We need the inner half of a tilt joint under a 9.3 kg camera head. Take the tilt axis as datum.

The head's round base plate has its underside 25 mm above the axis, with four M6 threads, 32 mm apart along the axis and 40 across. Outside your part stands a U-bracket with cheeks 74 mm apart. The fitter fills the play with a shim of 0.5 to 1.5 mm on each side. Through each cheek come two M8 bolts, one on the axis and one 42 mm below it. No spanner reaches inside, so your part must hold their threads. The outer bracket's inside bends begin 59 mm below the axis.

The joint tilts 15° each way and is then clamped. At 5 g it must hold 95 N m. It works outdoors, and the clamped faces must not creep. Yearly need: 100.

One inverted U does the job: a web under the base plate and two legs inside the cheeks. It is laser-cut from 4 mm S235 and folded. At 72 mm over the legs it leaves 1 mm a side, the middle of the shim range.

Each leg has two 10.5 mm holes, on the axis and 42 mm below. They centre the collars of M8 weld nuts, which sit on the inside and hold the threads. Split over two legs, 95 N m at 42 mm is 1.1 kN at each lock bolt.

The legs start 64 mm wide and taper to a round end of 13 mm radius about the lock bolt. Their tips therefore never reach lower than 55 mm at any tilt, and stay above the outer bracket's bends. The web has four 6.6 mm holes for the M6 screws. Zinc plating keeps paint out of the clamp.

The part in build123d (millimetres):

```python
"""Cradle."""

from math import cos, radians, sin
from build123d import *

CLEAR = {2.5: 2.7, 3: 3.4, 4: 4.5, 5: 5.5, 6: 6.6, 8: 9, 12: 13}  # clearance holes
WELD_NUT = {8: (14, 6.5, 10.5, 0.9), 16: (24, 13, 18.8, 1.8)}  # DIN 929: flats, height, the hole for its centring collar, and the collar's height
SHEET, BEND_R = 2, 3
CRADLE_SCREWS = (32, 40)
CRADLE_T = 4
CRADLE_R = 4
YOKE_T = 5
BRACKET_W = 64
YOKE_SPAN = 84
SHIM_T = 1
PITCH_DROP = 25
LOCK_R = 42
CRADLE_EAR_R = 13
CRADLE_SPAN = YOKE_SPAN - 2 * (YOKE_T + SHIM_T)
X = Vector(1, 0, 0)
Z = Vector(0, 0, 1)


def at(x, y, z, way=Z):
    """A place whose z points that way; on upright faces its y points up."""
    return Plane((x, y, z), x_dir=X if abs(way.Z) > 0.99 else Z.cross(way), z_dir=way).location


def corners(width, height):
    return [(i * width / 2, k * height / 2) for k in (-1, 1) for i in (-1, 1)]


def folded(points, thickness=SHEET, radius=BEND_R):
    """The section of a folded sheet whose outside runs anticlockwise through the points."""
    ways = [(Vector(b) - Vector(a)).normalized() for a, b in zip(points, points[1:])]
    inner = [Vector(p) + Z.cross(u + v) * (thickness / (1 + u.dot(v))) for p, u, v in zip(points, [ways[0], *ways], [*ways, ways[-1]])]
    with BuildSketch() as section:
        with BuildLine():
            FilletPolyline(*points, radius=radius + thickness)
            FilletPolyline(*inner, radius=radius)
            Line(points[0], inner[0])
            Line(points[-1], inner[-1])
        make_face()
    return section.sketch


def ear(root, bend, centre, radius):
    """A bracket's ear: the bracket's width through its bend, tapering to a round end."""
    way = 1 if centre > root else -1
    with BuildSketch() as face:
        with BuildLine():
            ends = [(side * BRACKET_W / 2, root + way * bend) for side in (1, -1)]
            tips = [(side * radius * cos(radians(20)), centre + way * radius * sin(radians(20))) for side in (1, -1)]
            Polyline(tips[0], ends[0], (ends[0][0], root), (ends[1][0], root), ends[1], tips[1])
            ThreePointArc(tips[0], (0, centre + way * radius), tips[1])
        make_face()
    return face.sketch


half, tip = CRADLE_SPAN / 2, -LOCK_R - CRADLE_EAR_R - 1
with BuildPart() as cradle:
    with BuildSketch(Plane.XZ):
        add(folded([(half, tip), (half, PITCH_DROP), (-half, PITCH_DROP), (-half, tip)], CRADLE_T, CRADLE_R))
    extrude(amount=BRACKET_W / 2, both=True)
    with BuildSketch(Plane.YZ):
        add(ear(PITCH_DROP, CRADLE_T + CRADLE_R, -LOCK_R, CRADLE_EAR_R))
    extrude(amount=YOKE_SPAN, both=True, mode=Mode.INTERSECT)
    with Locations(at(0, 0, 0, X), at(0, 0, -LOCK_R, X)):
        Hole(WELD_NUT[8][2] / 2)
    with Locations(*corners(*CRADLE_SCREWS)):
        Hole(CLEAR[6] / 2)

result = cradle.part
```
